Inside a 40 mm bore, this piece holds a motor's driver board and also keeps the motor at its distance from the holder at the cable end, whose face is the datum. The board, 106 x 33 x 1.6 mm, lies from 17 to 123 mm with its underside 4 mm below the axis and is fixed by four 2.2 x 9.5 mm tapping screws at 21 and 119 mm, 12.5 mm either side of centre; under it a heat sink, 50 x 22 mm, must reach the bore between 65 and 115 mm. Above the axis the holder projects 3 mm past the datum; the motor's back face stands at 128.5 mm, and below the axis it is cut back by 1.5 mm outside a radius of 17.6 mm, and both must be kept from turning against this piece. Expect 85 °C and a possible electrical fault; 50,000 a year.

It has to be a spacer, a key and a board mount at once, next to power electronics. I mould it in flame-retardant PA6-GF30, which insulates and stays stiff at 85 °C.

The shape is a half-round trough, 130 mm long, 39.7 mm across and 2 mm thick, all below the axis. Its rims lie under the holder's projection at one end and under the uncut half of the motor's back at the other, so neither can turn against it. The end reaches 1.5 mm into the motor's cut-back and stops the motor at 128.5 mm.

Four bosses rise to 4 mm below the axis, with 1.85 mm holes 8.5 mm deep; the screws reach 7.9 mm. A window of 51.2 x 23.2 mm lets the sink through. About 68 mm² of wall remains beside it to take the push along the axis. The open trough leaves the mould straight, with 1° of draft on ends and bosses.

The model, in CadQuery:

```python
"""Board carrier. A trough along x, below the roller's axis."""

import cadquery as cq

TUBE_D = 50
CASING_BORE = 40
BOARD_L = 106
BOARD_DROP = 4
BOARD_START = 17
CARRIER_L, CARRIER_R, CARRIER_WALL = 130, CASING_BORE / 2 - 0.15, 2
BOARD_HOLES = [(x, y) for x in (4, BOARD_L - 4) for y in (-12.5, 12.5)]
SINK_L = 50
SINK_W = 22
SINK_MID = 73
AXIS_Z = TUBE_D / 2


def downward(z):
    return cq.Workplane(cq.Plane((0, 0, z), (1, 0, 0), (0, 0, -1)))


def carrier_window():
    outline = cq.Sketch().rect(SINK_L + 1.2, SINK_W + 1.2).vertices().fillet(1)
    return (
        cq.Workplane("XY", origin=(BOARD_START + SINK_MID, 0, -CASING_BORE / 2))
        .placeSketch(outline)
        .extrude(8, taper=1)
    )


r, wall = CARRIER_R, CARRIER_WALL
bosses = [(BOARD_START + x, y) for x, y in BOARD_HOLES]

posts = downward(-BOARD_DROP).pushPoints(bosses).circle(2.4).extrude(r, taper=-1)
envelope = cq.Workplane("YZ").circle(r).extrude(CARRIER_L)
lower_half = (
    downward(0)
    .center(CARRIER_L / 2, 0)
    .rect(CARRIER_L, TUBE_D)
    .extrude(AXIS_Z, taper=1)
)
pilots = (
    downward(-BOARD_DROP).pushPoints(bosses).circle(1.85 / 2).extrude(8.5, taper=0.6)
)

carrier = (
    cq.Workplane("YZ")
    .circle(r)
    .circle(r - wall)
    .extrude(CARRIER_L)
    .union(posts)
    .intersect(envelope)
    .intersect(lower_half)
    .cut(pilots)
    .cut(carrier_window())
)

result = carrier
```
